Two of these, one on each end of a steel shaft, rock the legs of a toy. Distances are from the toy's mid-plane, outward.

The shaft is 2 mm thick and ends at 27. Over its last 5.5 mm it has a flat, 0.7 from the axis, which faces the crank pin. Behind the flat it is knurled, to grip the crank. It can float up to 0.3 endwise. The gearbox wall, which must not be rubbed, has draft and ends at 17.85 or less beside the hub. A link turns on the crank pin, 15 mm from the shaft's axis. Its eye has a 6.1 hole and lies from 30.7 to 36.7. A child pushes the link on by hand and it must stay on.

When the motor stalls, the shaft gives 55 mN·m, or 3.7 N at the pin. The crank is pressed on the shaft at the factory and never comes off. The same part should serve both sides: 200,000 a year.

With its own snap pin moulded on, the crank needs no screw or clip to hold the link. I use ABS, which lets the pin's legs spring.

The hub, about 7 mm across, begins at 18.4, 0.55 clear of the gearbox wall, and gives the shaft 8.6 mm of bore. The shaft's float can take 0.3 of that gap, which leaves 0.25. A hub that began at 18.2 would keep only 0.05, less than moulded parts vary, and could rub. At 1.97 the bore is a press fit. It starts round, so the shaft finds its way in, and then has a flat that fixes the crank's angle. The arm is 10 wide and 2 thick, and its outer face is 0.2 from the link.

The split pin is 5.8 across and has two barbs just beyond the eye. Barbs would normally need slides in the mould. Here steel comes up through the arm to their undersides and leaves two windows beside the pin, so the mould simply opens along the pin's axis. The pin's neck, flats and slot all have draft that way.

CAD program (build123d, mm):

```python
"""Crank. The arm's outer face lies on z = 0, the hub below it. z = 0 is 30.5 from the toy's mid-plane, and +z points outward."""

import math
from build123d import *

DRAFT = 1
RIB_DRAFT = 0.7
PLAY = 0.2  # between faces that rub
LEAD_IN = 0.3
CRANK_R = 15
LINK_T = 4
EYE_HUB = 1.2
EYE_RING = 0.8
EYE_L = EYE_HUB + LINK_T + EYE_RING
PIN_D = 5.8
BARB = 0.45
PIN_HEAD = 2.4
PIN_FLATS = 4.6
PIN_LEG = EYE_L + 2 * PLAY
CRANK_PIN_SLOT = (2.9, 3.4)
LINK_Y = 28.5  # from the mid-plane; the arm's outer face lies half of LINK_T further out
SHAFT_D = 2
CRANK_BORE = 1.97
CRANKSHAFT_L = 54
FLAT_AT, FLAT_L = 0.7, 5.5  # a flat at each end of the crankshaft, both in one plane, sets the cranks in phase before the knurl behind it bites
CRANK_HUB_D, CRANK_ARM_W, CRANK_ARM_T, CRANK_HUB_Y = 7, 10, 2, 18.4  # the hub stays 0.25 clear of the gearbox wall when the shaft floats
BOSS_DRAFT = 0.5
LOW = (Align.CENTER, Align.CENTER, Align.MIN)


def slope(angle):
    return math.tan(math.radians(angle))


def span(x0, x1, width, radius=0):
    """A rectangle from x0 to x1, centred across."""
    with BuildSketch() as outline:
        with Locations(((x0 + x1) / 2, 0)):
            RectangleRounded(x1 - x0, width, radius) if radius else Rectangle(x1 - x0, width)
    return outline.sketch


def drafted(outline, z0, z1, draft=DRAFT):
    """The outline raised or sunk from z0 to z1, narrowing on the way."""
    prism = Solid.extrude(Pos(0, 0, z0) * outline.face(), Vector(0, 0, z1 - z0))
    return prism.draft(prism.faces().sort_by(Axis.Z)[1:-1], Plane((0, 0, z0), z_dir=(0, 0, z1 - z0)), draft)


def rib(x, y, length, width, z0, z1, draft=RIB_DRAFT):
    """A rib that grows from z0 and has its sizes at its tip, z1."""
    grow = 2 * abs(z1 - z0) * slope(draft)
    return Pos(x, y) * drafted(span(-(length + grow) / 2, (length + grow) / 2, width + grow), z0, z1, draft)


def post(x, y, diameter, z0, z1, draft=RIB_DRAFT):
    """A round boss or core pin that grows from z0 and has its diameter at its tip, z1."""
    plane = Plane((x, y, z0), z_dir=(0, 0, z1 - z0))
    return Solid.make_cone(diameter / 2 + abs(z1 - z0) * slope(draft), diameter / 2, abs(z1 - z0), plane)


def pin_head(grip):
    """The pin's own circle, set off to +x and -x to make two barbs with a rounded lead-in."""
    r, tip = PIN_D / 2, grip + PIN_HEAD
    with BuildPart() as head:
        for x in (-BARB, BARB):
            with BuildSketch(Plane.XZ):
                with BuildLine():
                    Polyline((x + r - 0.9, tip), (x, tip), (x, grip), (x + r, grip), (x + r, grip + 0.4))
                    TangentArc((x + r, grip + 0.4), (x + r - 0.9, tip), tangent=(0, 1))
                make_face()
            revolve(axis=Axis((x, 0, 0), (0, 0, 1)))
    return head.part


def crank_pin():
    """A split pin that is drawn along its axis, so its flats and slot have draft and its neck narrows toward the arm."""
    tip = PIN_LEG + PIN_HEAD
    with BuildPart() as pin:
        add([pin_head(PIN_LEG), post(0, 0, PIN_D - 2 * (PIN_LEG + CRANK_ARM_T) * slope(BOSS_DRAFT), PIN_LEG, -CRANK_ARM_T, BOSS_DRAFT)])
        add(rib(0, 0, 2 * PIN_D, PIN_FLATS, -CRANK_ARM_T, tip, DRAFT), mode=Mode.INTERSECT)
        with BuildSketch(Plane.XZ) as slot:
            root, mouth = (width / 2 for width in CRANK_PIN_SLOT)
            Polygon((-root, 0), (root, 0), (mouth, tip), (-mouth, tip), align=None)
            fillet(slot.vertices().group_by(Axis.Y)[0], 0.6)
        extrude(amount=PIN_D, both=True, mode=Mode.SUBTRACT)
    return pin.part


def crank_blades():
    """The steel that rises through the arm to the undersides of the barbs, and leaves two windows."""
    with BuildPart() as blades:
        add(post(0, 0, PIN_D + 2.2, -CRANK_ARM_T, PIN_LEG, DRAFT))
        add(rib(0, 0, 2 * PIN_D, PIN_FLATS + 0.2, -CRANK_ARM_T, PIN_LEG, DRAFT), mode=Mode.INTERSECT)
        Box(CRANK_PIN_SLOT[1] + 0.2, 2 * PIN_D, 4 * PIN_LEG, mode=Mode.SUBTRACT)
    return blades.part


def crank_bore():
    """Round at its mouth, then with a flat on the side of the crank pin."""
    depth, flat = CRANKSHAFT_L / 2 - CRANK_HUB_Y, FLAT_AT - (SHAFT_D - CRANK_BORE) / 2
    with BuildPart() as bore:
        Cylinder(CRANK_BORE / 2, depth, align=LOW)
        with BuildSketch(Plane.XZ):
            start = depth - FLAT_L + PLAY
            Polygon((SHAFT_D / 2, start), (SHAFT_D / 2, depth), (flat, depth), (flat, start + 2 * LEAD_IN), align=None)
        extrude(amount=SHAFT_D, both=True, mode=Mode.SUBTRACT)
    return bore.part


hub = LINK_Y + LINK_T / 2 - CRANK_HUB_Y
with BuildPart() as crank:
    with BuildSketch():
        SlotCenterPoint((CRANK_R / 2 + 0.3, 0), (0, 0), CRANK_ARM_W)
    extrude(amount=-CRANK_ARM_T)
    chamfer(crank.faces().sort_by(Axis.Z)[-1].edges(), 0.4)
    add(post(0, 0, CRANK_HUB_D - 0.3, -CRANK_ARM_T, -hub, DRAFT))
    with Locations((0, 0, -hub)):
        add(crank_bore(), mode=Mode.SUBTRACT)
        Cone(CRANK_BORE / 2 + LEAD_IN, CRANK_BORE / 2, LEAD_IN, align=LOW, mode=Mode.SUBTRACT)
    with Locations((CRANK_R, 0)):
        add(crank_blades(), mode=Mode.SUBTRACT)
        add(crank_pin())

result = crank.part
```
